- The lowest deck of a robot head: everything in the 2.8 kg head stands on it or hangs from it.
- Datum: the neck's turning axis, x sideways, y back.
- Hub below: spigot 25 mm across and 2.5 mm high, four M4 threads on a 34 mm circle at 45°.
- Stop pin: 4 mm, fixed, 23.5 mm behind the axis; its full width reaches 2.1 mm above the hub's seat. The head turns ±35° and must stop 2.5° later, against 2.5 N·m.
- M3 fixings: posts (±53, 6), (±52, −60); eye frames (±21, −16), (±26, −68.5), (±42, 1); mouth frame (±26.5, −60).
- Passing through: two servo cases, 22.8 long in y and 12.2 wide, centred at (±34.5, −18.7); a cable grommet for a 34 × 16 slot at (0, 40).
- Passing outside: tendon liners from x = ±57 outward, y −48 to −28; a push rod at (54, −24), 5 mm across, that sways 3 mm sideways.
- 60 a year.

Nearly all of this part is holes in the right places, so it is laser-cut from 3 mm 5052 aluminium, then drilled and tapped. The twelve M3 threads get six turns each in that thickness, enough for light frames.

A 25.2 mm hole drops over the hub's spigot and centres the head. The spigot is 2.5 mm high, so it stays below the plate's top.

The turning stop costs no extra piece: the pin runs in a curved slot 5 mm wide. The slot's end centres lie 36.3° from the middle, and with 0.5 mm of side room the pin meets the end at 37.5°. At 2.5 N·m it presses with 106 N, or 13 MPa on 4 × 2.1 mm.

Between y = −53 and −4 the outline draws in to x = ±48. The liners and the rod pass there.

The model, in build123d:

```python
"""Head plate. Bolted to the yaw hub. The wire liners and the jaw's rod pass its waist, and the yaw stop's pin runs in its curved slot."""

import math
from build123d import *

EYE_X = 34.5
CABLE_SLOT = (34, 16)
HEAD_SLOT_Y = 40
YAW = 35
STOP_BEYOND = 2.5
YAW_STOP_PIN = (4, 16)
YAW_STOP_R = 23.5
YAW_BEARING = (25, 37, 7, 28.8)
HUB_BOLTS = 34
PLATE_T = 3
LOW_POSTS = ((53, 6), (52, -60))
MICRO = dict(length=22.8, width=12.2, ears=32.3, pitch=27.8, rows=(0,), hole=2.2, up=6.8, down=15.9, axis=6.1, boss=11.6, boss_h=4, spline=4.8, top=15)
EYE_FRAME_SCREWS = ((21, -16), (26, -68.5), (42, 1))
PAN_Y = -24
MOUTH_SCREWS = (26.5, -60)


def rod(d, start, end):
    start, end = Vector(start), Vector(end)
    return Solid.make_cylinder(d / 2, (end - start).length, Plane(start, z_dir=end - start))


def mirrored(points):
    return [(side * p[0], *p[1:]) for p in points for side in (1, -1)]


def on_circle(d, count=4, start=45):
    return [(d / 2 * math.cos(a), d / 2 * math.sin(a)) for a in (math.radians(start + 360 * k / count) for k in range(count))]


def drill(points, d, z0, z1):
    add([rod(d, (x, y, z0), (x, y, z1)) for x, y in points], mode=Mode.SUBTRACT)


def prism(plane, sketch, start, end):
    return Solid.extrude(plane.offset(start) * sketch, plane.z_dir * (end - start))


def rounded(points, radius):
    face = Face(Wire.make_polygon([(*p, 0) for p in points]))
    return face.fillet_2d(radius, face.vertices())


def plate(width, height, radius):
    return rounded([(-width / 2, -height / 2), (width / 2, -height / 2), (width / 2, height / 2), (-width / 2, height / 2)], radius)


def outline(half, radius):
    """A rounded outline, symmetric about x = 0, from the corners of its left half."""
    return rounded([*half, *((-x, y) for x, y in half[::-1])], radius)


HEAD_PLATE_EDGE = [(22, -78), (46, -70), (57, -66), (57, -55), (48, -53), (48, -4), (58, -1), (58, 12), (44, 38), (20, 60)]
HEAD_PLATE_TAPS = {3: mirrored([*LOW_POSTS, *EYE_FRAME_SCREWS, MOUTH_SCREWS])}


def head_plate(half, taps, holes, windows, slots=()):
    with BuildPart() as deck:
        add(prism(Plane.XY, outline(half, 2.5), 0, PLATE_T))
        for d, points in (*taps.items(), *holes.items()):
            drill(points, d, 0, PLATE_T)
        add([prism(Plane.XY, face, 0, PLATE_T) for face in (*slots, *(Pos(x, y) * plate(width, length, radius) for x, y, width, length, radius in windows))], mode=Mode.SUBTRACT)
    return deck.part


middle, half = PAN_Y + MICRO["length"] / 2 - MICRO["axis"], YAW + STOP_BEYOND - math.degrees(0.5 / YAW_STOP_R)
with BuildSketch() as slots:
    SlotArc(Edge.make_circle(YAW_STOP_R, start_angle=90 - half, end_angle=90 + half), YAW_STOP_PIN[0] + 1)
    with Locations((0, HEAD_SLOT_Y)):
        SlotOverall(*CABLE_SLOT)

result = head_plate(HEAD_PLATE_EDGE, HEAD_PLATE_TAPS, {4.5: on_circle(HUB_BOLTS), YAW_BEARING[0] + 0.2: [(0, 0)]}, [(x, middle, 13.4, 24, 0.6) for x in (-EYE_X, EYE_X)], slots.sketch.faces())
```
